We need the closed end of a 27 mm air cylinder, where the air comes in. Take the tube's rear end as datum, plus into the tube.

The tube is 27.02 mm inside and 28.6 outside. A bead is rolled into it at +3.5, standing 0.8 inward with 60° flanks and a 1.3 crest; it holds this part but resists twisting only by friction. The joint is sealed by a 24 × 1.5 O-ring. At rest the piston's rubber ring, 25.5 outside, bears at +12. Inside that ring a 19.4 boss stands 1.2 mm further back, and a 7.6 rivet head on the axis 1.9 mm.

Air comes through a 1/8-27 NPT male fitting, tightened by spanner. Part and fitting must stay within a 32 mm circle, and the part may reach 8 mm behind the tube. Pressure is up to 17 bar, in coolant mist. Make it light; 10,000 a year, by a bar-turning shop.

A side fitting would leave the 32 mm circle, so the port lies on the axis and the part is round: turned from 6061-T6 bar, then anodised.

Since the tube can't hold the fitting's torque, two flats 22.2 mm across take a 7/8 in spanner. They are 5.5 mm long on a 6.5 mm flange, and the last 1 mm stays round to give the tube a full shoulder.

The taper thread is 8.5 mm long, with a relief behind it so that it is full to its end. Its height is 0.65 mm, near the standard's minimum, and fittings take sealant. A 4 mm throat leads on to the piston.

On the 26.96 mm spigot, one groove takes the bead. A second, with a 24.6 mm floor, leaves 1.21 mm for the 1.5 mm cord: about 19% squeeze.

A recess 20 mm across and 3 mm deep clears the rivet head by 1.1 mm and leaves a flat ring for the rubber.

The model, in build123d:

```python
"""Rear cap. Spigot with roll and O-ring grooves, axial taper port and two spanner flats; z = 0 is the tube's shoulder."""

from math import radians, tan
from build123d import *

INCH = 25.4
BODY_D = 1.125 * INCH
BORE = 27.02  # 1-1/16 in, as polished
WALL = (BODY_D - BORE) / 2
CAP_L = 6.5
END_CHAMFER = 1.1
SPIGOT_D = BORE - 0.06  # slides into the tube once anodised
LEAD_L, LEAD = 1.2, 0.4  # lead-in on the spigot's front edge, to enter the tube
BEAD_Z = 3.5  # the tube runs on past the bead and butts flush on its shoulder
BEAD_DEPTH, BEAD_FLANK, WHEEL_TIP = 0.8, 60, 0.4  # the bead's corner radii are left off
ROLL_FLOOR = WHEEL_TIP + 2 * WALL * tan(radians(BEAD_FLANK / 2))  # the groove lies one wall off the wheel
CAP_FLATS, CAP_FLATS_L = 0.875 * INCH, 5.5  # for a 7/8 in spanner
CAP_SPIGOT = 12
PORT_TAPER = 1 / 16
PORT_L = 8.5
PORT_E1 = 9.5  # pitch diameter at the face, 9.489 once anodised
PORT_HEIGHT = 0.65  # thread height, near the least that the standard allows (0.634 to 0.753)
PORT_D, PORT_DRILL = PORT_E1 + PORT_HEIGHT, PORT_E1 - PORT_HEIGHT
PORT_RELIEF_D, PORT_RELIEF_W = 9.8, 2.5  # the thread is full to its end
THROAT_D = 4
ORING_FLOOR_D, ORING_GROOVE_W, ORING_Z = 24.6, 2.1, 8
RECESS_D, RECESS_DEPTH = 20, 3  # room for the piston's boss and rivet head
UP = (Align.CENTER, Align.CENTER, Align.MIN)
DOWN = (Align.CENTER, Align.CENTER, Align.MAX)


def bead(r, floor):
    """Half section (r, z) of a bead or its groove, sunk from radius r; z = 0 is the tube's end."""
    half = floor / 2 + BEAD_DEPTH / tan(radians(BEAD_FLANK))
    return [(r, BEAD_Z - half), (r - BEAD_DEPTH, BEAD_Z - floor / 2), (r - BEAD_DEPTH, BEAD_Z + floor / 2), (r, BEAD_Z + half)]


def spigot(length):
    """Half section (r, z) of a spigot from the tube's shoulder on: seat, lead-in, face."""
    return [(BODY_D / 2, 0), (SPIGOT_D / 2, 0), (SPIGOT_D / 2, length - LEAD_L), (SPIGOT_D / 2 - LEAD, length), (0, length)]


point = PORT_DRILL / 2 / tan(radians(70))
with BuildPart() as cap:
    with BuildSketch(Plane.XZ):
        Polygon((0, -CAP_L), (BODY_D / 2 - END_CHAMFER, -CAP_L), (BODY_D / 2, END_CHAMFER - CAP_L),
                *spigot(CAP_SPIGOT), align=None)
        Polygon(*bead(BORE / 2, ROLL_FLOOR), align=None, mode=Mode.SUBTRACT)
        with Locations((ORING_FLOOR_D / 2, ORING_Z)):
            Rectangle(BORE, ORING_GROOVE_W, align=(Align.MIN, Align.CENTER), mode=Mode.SUBTRACT)
    revolve(axis=Axis.Z)
    Hole(THROAT_D / 2)
    with Locations((0, 0, -CAP_L)):
        Cone(PORT_D / 2, (PORT_D - PORT_TAPER * PORT_L) / 2, PORT_L, align=UP, mode=Mode.SUBTRACT)
    with Locations((0, 0, PORT_L + PORT_RELIEF_W - CAP_L)):
        Cylinder(PORT_RELIEF_D / 2, PORT_RELIEF_W, align=DOWN, mode=Mode.SUBTRACT)
        Cone(PORT_DRILL / 2, 0, point, align=UP, mode=Mode.SUBTRACT)
    with Locations((0, 0, CAP_SPIGOT)):
        Cylinder(RECESS_D / 2, RECESS_DEPTH, align=DOWN, mode=Mode.SUBTRACT)
    with BuildSketch(Plane.XY.offset(-CAP_L)):
        Rectangle(2 * BODY_D, 2 * BODY_D)
        Rectangle(2 * BODY_D, CAP_FLATS, mode=Mode.SUBTRACT)
    extrude(amount=CAP_FLATS_L, mode=Mode.SUBTRACT)

result = cap.part
```
